Along the front of a belt conveyor's deck, one rail joins the sliding bed and the pulley bearings to a 38.1 mm wide frame tube, 370 mm from the belt's centreline. From the tube's top and the middle between the pulleys, it meets the bed's underside at 95.3 mm, with the bed's edge 355.6 mm off the centreline; six M8 frame bolts 372 mm off the centreline, 157.5 apart from 440 mm at the discharge end; bearings on axes 49.5 mm high at ±568, with M10 bolts 46 and 74.6 mm inboard, the tail's 25 mm shaft travelling 10 out and 18 in; and M6 screws for two sensor arms and a code reader. Each bearing pulls inward with 1 kN and a step on the bed adds 2 kN; 200 rails a year work in a dry hall.

The rail needs an upright face for the bearings and a foot on the tube, so it is one folded angle of 6 mm S235. Laser cutting makes its many holes and slots in the flat.

The foot points outward by 30 mm. Its bolts lie 16.4 mm outside the upright, where a spanner reaches them with the belt in place, and their washers clear the 6 mm bend. These 9 mm holes are drilled after welding, from the same jig as the frame's.

The upright ends at the bed's underside, which is welded on top of it. At the discharge end it stops 28 mm short of the pulley's axis, so that the shaft goes in from the end. At the tail it stops at 546 mm, with an open notch that leaves 2 mm round the shaft when this is fully in. Three slots there, 38 × 10.4 mm, let the M10 bolts travel 28 mm.

The thickness also gives six turns of thread to the M6 screws. Two spare 10.5 mm holes complete it.

The model, in CadQuery:

```python
"""Front side rail."""

import math

import cadquery as cq

FRAME_Z = 591
TUBE_H = 63.5
FRAME_TOP = FRAME_Z + TUBE_H
PULLEY_X = 568
AXIS_Z = 704
PULLEY_D = 101.6
SHAFT_D = 25
BED_W = 711.2
BED_T = 5
BED_Z = AXIS_Z + PULLEY_D / 2 - BED_T  # its top is flush with both pulleys, so that a carton crosses without a step
SIDE_Y, SIDE_T, SIDE_TAIL, SIDE_HEAD, SIDE_FLANGE = BED_W / 2, 6, -546, 540, 30
DECK_BOLT_X, DECK_BOLT_PITCH, DECK_BOLT_Y, DECK_HOLE = 440, 157.5, 372, 9  # deck and weigh frame are drilled from one jig plate after welding
DECK_BOLTS = [DECK_BOLT_X - k * DECK_BOLT_PITCH for k in range(6)]
BEARING_HOLES = [(-46, 20.6), (-46, -20.6), (-74.6, 0)]  # three-bolt flange bracket, size 205
TAKE_OUT, TAKE_IN, TAKE_UP_SLOT = 10, 18, 10.4
SPARE_HOLES = [(361, 738), (361, 706)]
ARM_X = 385
ARM_Z = 770
ARM_TILT = 17
ARM_PIVOT = (9, -34)
ARM_PITCH = 33
SCANNER_X = 29
SCANNER_Z = 708
SCANNER_SCREWS = [(-17, -26), (17, -26)]
CLEARANCE = {3: 3.4, 4: 4.5, 6: 6.6, 8: 9, 10: 10.5}


def side_rail(tapped=(), plain=()):
    """The outer face on y = 0, the flange on z = 0 toward -y."""
    height = BED_Z - FRAME_TOP
    rail = (
        cq.Workplane("YZ", origin=(SIDE_TAIL, 0, 0))
        .moveTo(-SIDE_FLANGE, 0)
        .lineTo(-SIDE_T, 0)
        .tangentArcPoint((SIDE_T, 2 * SIDE_T), relative=False)
        .lineTo(SIDE_T, height)
        .lineTo(0, height)
        .lineTo(0, 2 * SIDE_T)
        .tangentArcPoint((-SIDE_T, SIDE_T), relative=False)
        .lineTo(-SIDE_FLANGE, SIDE_T)
        .close()
        .extrude(SIDE_HEAD - SIDE_TAIL)
    )
    deck_holes = (
        cq.Workplane("XY")
        .pushPoints([(x, SIDE_Y - DECK_BOLT_Y) for x in DECK_BOLTS])
        .circle(DECK_HOLE / 2)
        .extrude(SIDE_T)
    )

    tilt = math.radians(ARM_TILT)
    px, pz = ARM_PIVOT
    arm_x = ARM_X + px * math.cos(tilt) - pz * math.sin(tilt)
    arm_z = ARM_Z + px * math.sin(tilt) + pz * math.cos(tilt)
    arm = [(arm_x, arm_z), (arm_x + ARM_PITCH, arm_z)]

    holes = (
        cq.Workplane("XZ", origin=(0, 0, -FRAME_TOP))
        .pushPoints([(PULLEY_X + x, AXIS_Z + z) for x, z in BEARING_HOLES] + list(plain))
        .circle(CLEARANCE[10] / 2)
        .extrude(-SIDE_T)
        .pushPoints([(-PULLEY_X - x + (TAKE_IN - TAKE_OUT) / 2, AXIS_Z + z) for x, z in BEARING_HOLES])
        .slot2D(TAKE_IN + TAKE_OUT + 10, TAKE_UP_SLOT)
        .extrude(-SIDE_T)
        .pushPoints([(-PULLEY_X, AXIS_Z)])
        .slot2D(2 * TAKE_IN + SHAFT_D + 4, SHAFT_D + 4)  # room for the tail shaft
        .extrude(-SIDE_T)
        .pushPoints([(s * x, z) for s in (-1, 1) for x, z in arm] + list(tapped))
        .circle(3)  # M6
        .extrude(-SIDE_T)
    )
    return rail.cut(deck_holes).cut(holes)


result = side_rail([(SCANNER_X + x, SCANNER_Z + z) for x, z in SCANNER_SCREWS], SPARE_HOLES)
```
